When a floor robot docks, its dust bin is sucked empty through a duct inside the robot. The joint between the duct's mouth and the removable bin needs a seal.

Take the duct's centre line and the floor it stands on as datum, in mm. The duct is 30 wide and 21 high outside, with 1.8 walls on both sides and on top, and it is open toward the floor. The bin drops in from above. Its face then stands 1.57 from the duct's mouth at every height, since both lean by 0.6 degrees the same way. Round the bin's port that face has a recess, 26.8 wide and 16.9 high, centred 10.7 up, in which a flap of 25 × 16.5 moves. The seal must stay off the flap. The joint lies in a wall opening at least 33.4 wide and 22.7 high.

Fine dust, room temperature, 200,000 robots a year.

The gap varies with the mouldings' scatter and the bin slides past as it drops in, so the seal has to be soft. A flat foam frame, cut on a steel-rule die and glued to the duct, does this. It is 2.1 thick, and the gap of 1.57 squeezes it by 0.53, a quarter.

The hole is 26.4 wide and runs from 2.3 to 19.2 above the floor. Its sides and top follow the duct's inner walls, so foam stands in the flow only along the floor. The frame clears the flap and bears on the bin's face round it.

Outside, the frame is 33.2 wide and 22.45 high. It overhangs the duct by 1.6 at each side and 1.5 on top and nearly fills the wall opening.

The lower strip has no duct wall behind it. It is 2.25 high and stands just on the floor, held by the two sides. That makes it the first place to look for a leak. With nothing behind its free 26.4, the bin would push it back instead of squeezing it, and the dock's suction would draw it further into the duct. So the floor's designer is asked for a rib behind this strip, flush with the duct's mouth: 25.4 long, 2.2 high and 1.8 thick. Until the floor has it, the joint doesn't seal along the floor, so the rib must be there before the frame is made. Against it the bin squeezes the strip by the same 0.53 as the rest. The rib ends 0.1 below the hole, and the duct drops over it with 0.5 to spare at each side. The frame is glued on once the duct is screwed down: the strip then sticks to the rib too, and can't catch on it as the duct drops in.

The part in FreeCAD (millimetres):

```python
"""Port gasket. Foam between the dust duct and the bin, squeezed by a quarter.
Drawn about a point on the duct's centre line, 10.7 above the floor; Y is up, and Z runs from the duct's mouth toward the bin."""

import FreeCAD as App
import Part
from FreeCAD import Vector

FLOOR = 27
FLAP_Z = 37.7
DUST_WIDTH = 30
TANK_LOW = 48


def oblong(x0, x1, y0, y1, z0, z1, r):
    """A block whose upright edges are rounded."""
    block = Part.makeBox(x1 - x0, y1 - y0, z1 - z0, Vector(x0, y0, z0))
    upright = [e for e in block.Edges if e.BoundBox.ZLength > (z1 - z0) / 2]
    return block.makeFillet(r, upright)


half, low = DUST_WIDTH / 2, FLOOR - FLAP_Z
outer = oblong(-half - 1.6, half + 1.6, low + 0.05, TANK_LOW + 1.5 - FLAP_Z, 0, 2.1, 1)
inner = oblong(1.8 - half, half - 1.8, low + 2.3, TANK_LOW - 1.8 - FLAP_Z, 0, 2.1, 1)

result = outer.cut(inner)
Part.show(result)
```
